We need a guide and end closure for the rod of an air cylinder, two per unit, 4,000 a year.

The rod is ground to 15.92 mm, then hard chromed, and slides 70 mm. It can lean on the outer end of the bushing with 500 N when somebody pushes on it.

Measured inward from the housing's end face, the seat is 34 mm in diameter to 5.5 mm deep, then narrows in a 30 degree cone to 33 mm. A 34 × 1.5 circlip, its inner side at 4.1 mm, stops outward movement. Squeezed for fitting, it leaves 22.6 mm clear. The piston's rubber stop lands at 12 mm.

Pressure reaches 10 bar, 654 N outward. The rod is sealed by a 16 × 22 × 4 U-cup, and the seat must be airtight too. Greased once, 0 to 60 °C.

The piece is bearing, seal carrier and end stop at once, so I turn it whole from phosphor bronze. Bore, seal groove and spigot come from one chucking and stay concentric.

The bore is 16 mm, which leaves 0.08 mm for the rod's chrome and the running play. The 22 × 4.5 mm seal groove leaves a 3.9 mm outer land, which takes the leaning rod at 500 / (3.9 × 16) = 8 MPa.

A 33.8 mm flange, 1.4 mm thick, sits between cone and circlip, and its own 30 degree flank meets the seat. The boss outside it is 22.4 mm, so the squeezed circlip passes over. The length of 10.9 mm puts the inner face at the 12 mm stop.

On the 32.92 mm spigot a groove takes a 30 × 1.5 O-ring. The gland is 1.15 mm deep, a squeeze of 23%. There is no room for a wiper, so dust is kept out by the seal alone.

The part in OpenSCAD (millimetres):

```openscad
/* Bushing: z runs inward from the boss's outer face, which lies 1.1 mm inside the housing's end face. */

$fn = 96;

ROD_D = 16;
RUN_FIT = 0.08;
EDGE = 0.3; // broken edges
SEAT_ANGLE = 30;
SPIGOT_D = 33;
BOSS_D = 22.4; // the squeezed circlip needs 22.6 clear
BOSS_H = 3;
FLANGE_D = 33.8;
FLANGE_T = 1.4;
BUSHING_L = 10.9;
SEAL_D = 22;
SEAL_AT = 4.2;
SEAL_GROOVE = 4.5;
GLAND_DEPTH = 1.15;
GLAND_W = 2.1;
BUSHING_RING_AT = 8;

eps = 0.01;

// The section of a groove or ring between two diameters, from z upward.
module band(d1, d2, z, width)
    translate([d1 / 2, z]) square([(d2 - d1) / 2, width]);

// The length of a cone from d1 down to d2, whose side leans by angle.
function cone_length(d1, d2, angle) = (d1 - d2) / 2 / tan(angle);

// The groove for a static O-ring in a shaft of diameter d, centred on z.
module gland(d, z)
    band(d - 2 * GLAND_DEPTH, d, z - GLAND_W / 2, GLAND_W);

spigot = SPIGOT_D - RUN_FIT;
step = BOSS_H + FLANGE_T;

module bushing()
    rotate_extrude()
        difference() {
            polygon([
                [ROD_D / 2 + EDGE, 0],
                [BOSS_D / 2 - EDGE, 0],
                [BOSS_D / 2, EDGE],
                [BOSS_D / 2, BOSS_H],
                [FLANGE_D / 2, BOSS_H],
                [FLANGE_D / 2, step],
                [spigot / 2, step + cone_length(FLANGE_D, spigot, SEAT_ANGLE)],
                [spigot / 2, BUSHING_L - EDGE],
                [spigot / 2 - EDGE, BUSHING_L],
                [ROD_D / 2 + EDGE, BUSHING_L],
                [ROD_D / 2, BUSHING_L - EDGE],
                [ROD_D / 2, EDGE]
            ]);
            gland(SPIGOT_D, BUSHING_RING_AT);
            band(ROD_D - 2 * eps, SEAL_D, SEAL_AT, SEAL_GROOVE);
        }

bushing();
```
